The rear wall of a blower's spiral casing also has to carry the casing on the motor, an IEC 71 B34 with a 70 mm spigot and four M6 threads on an 85 mm circle, 45 degrees off the vertical. Seen from the inlet and measured from the shaft, the 1.2 mm casing strip that stands on it has its inner face 120 mm above, 140 left, 160 below and 180 right, joined by quarter bends of 129, 149 and 169 mm radius, and its outlet lies between 88 and 180 mm to the right and ends 150 mm up; the wheel's disc turns 8 mm in front of the motor's face at 2800 rpm. About 2 kg of casing hangs on it, centred some 75 mm in front, in room air at 15 to 35 °C; there is room for 175 mm to the left, 187 to the right and 200 below, and 240 are needed a year.

This wall is both a lid and a bracket. The casing pulls on it with 20 N x 0.075 m = 1.5 N m, and it shakes with the motor, so I make it of 2 mm DC01 rather than the strip's 1.2 mm.

Thicker would cost running room. M6 button heads on lock washers stand 4 mm high, so with a 2 mm plate they end 6 mm from the motor's face, and the wheel's disc passes 2 mm in front of them.

The outline follows the spiral 6 mm outside the strip's inner face. That leaves a ledge of 4.8 mm beyond the strip for the weld, and makes the plate 332 mm wide and 316 high, within the room given. At the outlet it ends level with the strip, at 150 mm.

The middle hole is 70.3 mm, so the motor's spigot centres the casing round the wheel. The four screw holes are 6.6 mm and only clamp. Everything is laser cut in one go, which keeps the spiral true to the spigot, and the plate is powder-coated once welded.

The model, in CadQuery:

```python
"""Scroll back. Sits on the motor's IEC FT85 face"""

import cadquery as cq

PLATE = 2
CLEAR = {3: 3.4, 4: 4.5, 5: 5.5, 6: 6.6, 8: 9}

SPIGOT_D = 70
MOTOR_FACE_SCREWS = (85 / 2, 45, 360, 4)  # radius, start angle, sweep, count
SCROLL_LAND = 6
SCROLL_TOP, SCROLL_GROWTH = 120, 20  # radius of the spiral at its top, and its growth in a quarter turn
TONGUE_X = 88
TONGUE_R = 3
OUTLET_Y = 150


def scroll_side():
    """The scroll's three full quarters, with 2 mm of flat between them, and its outlet."""
    top, left, bottom, right = (SCROLL_TOP + SCROLL_LAND + k * SCROLL_GROWTH for k in range(4))
    r1, r2, r3 = (top + left) / 2 - 1, (left + bottom) / 2 - 1, (bottom + right) / 2 - 1
    tongue = TONGUE_X - SCROLL_LAND
    return (
        cq.Workplane("XY")
        .moveTo(tongue - TONGUE_R, top)
        .lineTo(r1 - left, top)
        .tangentArcPoint((-left, top - r1), relative=False)
        .lineTo(-left, r2 - bottom)
        .tangentArcPoint((r2 - left, -bottom), relative=False)
        .lineTo(right - r3, -bottom)
        .tangentArcPoint((right, r3 - bottom), relative=False)
        .lineTo(right, OUTLET_Y)
        .lineTo(tongue, OUTLET_Y)
        .lineTo(tongue, top + TONGUE_R)
        .tangentArcPoint((tongue - TONGUE_R, top), relative=False)
        .close()
    )


back = (
    scroll_side()
    .extrude(PLATE)
    .faces(">Z")
    .workplane(origin=(0, 0, 0))
    .hole(SPIGOT_D + 0.3)
    .faces(">Z")
    .workplane(origin=(0, 0, 0))
    .polarArray(*MOTOR_FACE_SCREWS)
    .hole(CLEAR[6])
)

result = back
```
